This is the upper half of the camera housing under a toy quadcopter. The datum is the lens's axis, where the housing splits; y runs to the rear, from the craft's middle.

The belly is flat, 11.7 mm above the axis, and takes 1.4 mm screws at x = ±14.8, y = 20.5. The lens module is a block 8 × 8 × 3.6 mm with its front at y = -13 and a 6 mm barrel out to y = -18.2. A flat cable, 6 mm wide, leaves its upper edge at the back and folds down to the board. The Wi-Fi board, 20.2 × 32 × 0.8 mm, lies on the split from y = -5.8 to 26.2, with 1.6 mm holes at y = 3 and 23. The lower half is screwed up through them. Three 0.8 mm cores, 2.8 mm apart, leave on the left at y = 12, and a pull on them mustn't reach the board. The board gives off 1.5 W. The whole camera weighs 5 g and can see 50 g in a fall. No slides in the mould; 100,000 a year.

I split a round body of 11.5 mm radius through the lens, so each half drops straight out of its mould and the module is simply laid in. It is PP, 0.75 mm thick. In a fall the camera pulls with 0.005 × 9.81 × 50 = 2.5 N at its middle, near y = 7. That is well ahead of the two lugs, so the case levers on the edge of its rear pad at y = 25.5, and the lugs carry 2.5 × 18.5 / 5 = 9 N to the belly. For two 1.4 mm screws with sunken heads that is still little.

A cradle holds the lens block and stays open at the back for the flat cable. Two 3.2 mm posts end 0.4 mm above the split, on the board's upper face, and take the lower half's screws in 1.1 mm pilots. Over each post a pad reaches up to the belly, so the case can't rock on its lugs. The left rim has a notch up to 1.55 mm above the split. A tongue on the lower half, 0.85 mm high, leaves a gap of 0.7 mm there, which squeezes the three cores by only 0.1 mm. A board 0.08 mm too thick, which is within the usual tolerance, holds the halves apart and takes most of that, so with the squeeze alone a tug could still reach the board. The lead therefore gets a 2.5 mm cable tie, pulled tight round the three cores inside the case before the board is laid in. The tie can't pass the gap, so the wall takes the pull. The cores get 5 mm of slack between tie and board, more than the tie can shift before the wall stops it. Its head, about 5 mm across, lies over the board near x = 5, where the round case leaves 7.3 mm of height even at the head's outer edge. Three slots of 1.2 × 10 mm let some of the board's heat out, though only into the narrow gap under the belly.

CAD program (CadQuery, mm):

```python
"""Camera top."""

import math
import cadquery as cq

WALL = 0.75
PLATE = 0.9
PILOT_14, CLEAR_14, BOSS_14, WELL_14 = 1.1, 1.6, 3.2, 3.0
BELLY_Z = 74
RIB = 0.85
LENS_Z, LENS_Y, CAMERA_R, CAMERA_FRONT, CAMERA_REAR, BARREL_R = 62.3, -18.4, 11.5, -14.4, 30, 6.4
CAMERA_POSTS, CAMERA_LUGS, WIFI_THICKNESS = [(0, 3), (0, 23)], [(14.8, 20.5), (-14.8, 20.5)], 0.8
LENS_D, SENSOR_SIDE, SENSOR_Y, SENSOR_DEPTH = 6, 8, -13, 3.6
FLEX_WIDTH = 6
LEAD_Y = 12
LEAD_Z = 1.2
LEAD_PITCH = 2.8
LEAD_GRIP = 0.7


def post(points, d, root, tip, draft=0.5):
    """Round bosses, pins or cored holes at the points, from the height root to the height tip, where they are d across."""
    length = abs(tip - root)
    wide = d / 2 + length * math.tan(math.radians(draft))
    start, direction = cq.Vector(0, 0, root), cq.Vector(0, 0, tip - root)
    if draft:
        solid = cq.Solid.makeCone(wide, d / 2, length, start, direction)
    else:
        solid = cq.Solid.makeCylinder(d / 2, length, start, direction)
    return cq.Workplane("XY").pushPoints(points).eachpoint(lambda loc: solid.moved(loc))


def pad(length, width, root, tip, draft=0.5):
    """A rib, block or pocket from the height root to the height tip, where it measures length x width."""
    more = abs(tip - root) * math.tan(math.radians(draft))
    return (
        cq.Workplane(cq.Plane((0, 0, root), (1, 0, 0), (0, 0, tip - root)))
        .rect(length + 2 * more, width + 2 * more)
        .extrude(abs(tip - root), taper=draft)
    )


def camera_body(inset):
    radius, barrel = CAMERA_R - inset, BARREL_R - inset
    side = (
        cq.Sketch()
        .polygon([
            (0, LENS_Y - 0.1 + inset),
            (barrel - 0.2, LENS_Y + 0.1 + inset),
            (barrel, CAMERA_FRONT + 0.6 * inset),
            (radius, CAMERA_FRONT + 2.4 + 0.6 * inset),
            (radius, CAMERA_REAR - 0.4 - inset),
            (0, CAMERA_REAR - inset),
            (0, LENS_Y - 0.1 + inset),
        ])
        .vertices(">(1,1,0)").fillet(3.5 - inset).reset()
        .vertices(">(3,-1,0)").fillet(6.5 - inset).reset()
        .vertices(">(1,-1,0)").fillet(1.2 - inset).reset()
    )
    return cq.Workplane("XY").placeSketch(side).revolve(360, (0, 0, 0), (0, 1, 0))


def lens_opening():
    return cq.Workplane("XZ", origin=(0, SENSOR_Y, 0)).circle(LENS_D / 2 + 0.1).extrude(SENSOR_Y - LENS_Y + 1)


def lead_notch():
    return pad(3, 2 * LEAD_PITCH + 0.8, -1, LEAD_Z + LEAD_GRIP / 2, draft=3).translate((CAMERA_R - 0.5, LEAD_Y, 0))


def camera_case(side):
    """What the two halves of the camera share; z = 0 on the lens."""
    sensor_y = SENSOR_Y + SENSOR_DEPTH / 2
    # the sensor's cradle and the board's posts
    cradle = (
        pad(SENSOR_SIDE + 2.1, SENSOR_DEPTH + 2.1, side * CAMERA_R, side * 1.5).translate((0, sensor_y, 0))
        .cut(pad(SENSOR_SIDE + 0.05, SENSOR_DEPTH + 0.05, 0, side * CAMERA_R).translate((0, sensor_y, 0)))
        # open at the back, where the flat cable leaves its upper edge
        .cut(pad(FLEX_WIDTH + 0.6, 2, 0, side * CAMERA_R).translate((0, sensor_y + SENSOR_DEPTH / 2 + 0.5, 0)))
        .union(pad(RIB, SENSOR_DEPTH - 1.2, side * CAMERA_R, side * (SENSOR_SIDE / 2 + 0.05)).translate((0, sensor_y - 1, 0)))
        .union(post(CAMERA_POSTS, BOSS_14 if side > 0 else WELL_14 + 2, side * CAMERA_R, side * WIFI_THICKNESS / 2))
        .intersect(camera_body(WALL / 2))
    )
    vents = (
        cq.Workplane("XY", origin=(0, LEAD_Y, side * (CAMERA_R - 3)))
        .rarray(3, 1, 3, 1)
        .rect(1.2, 10)
        .extrude(side * 4)
    )
    half = cq.Workplane("XY").rect(100, 100).extrude(side * 50)
    return (
        camera_body(0)
        .cut(camera_body(WALL))
        .union(cradle)
        .cut(vents)
        .cut(lens_opening())
        .intersect(half)
    )


case = (
    camera_case(1)
    .union(post(CAMERA_POSTS, 5, CAMERA_R - 0.7, BELLY_Z - LENS_Z, 10))
    .cut(post(CAMERA_POSTS, PILOT_14, 0, 4.2, 0))
    .cut(post(CAMERA_POSTS, 1.6, CAMERA_R + 1, 5.2))
)

# two lugs, which are screwed to the belly from below
lugs = (
    pad(2 * CAMERA_LUGS[0][0], RIB, 0, CAMERA_R - 0.5).translate((0, CAMERA_LUGS[0][1], 0))
    .cut(camera_body(WALL / 2))
    .union(post(CAMERA_LUGS, WELL_14 + 1.9, 0, BELLY_Z - LENS_Z))
    .cut(post(CAMERA_LUGS, WELL_14, 0, BELLY_Z - LENS_Z - PLATE))
    .cut(post(CAMERA_LUGS, CLEAR_14, 0, CAMERA_R + 1, 0))
)

# a cable tie round the cores, inside the case, can't pass the notch
result = case.union(lugs).cut(lead_notch())
```
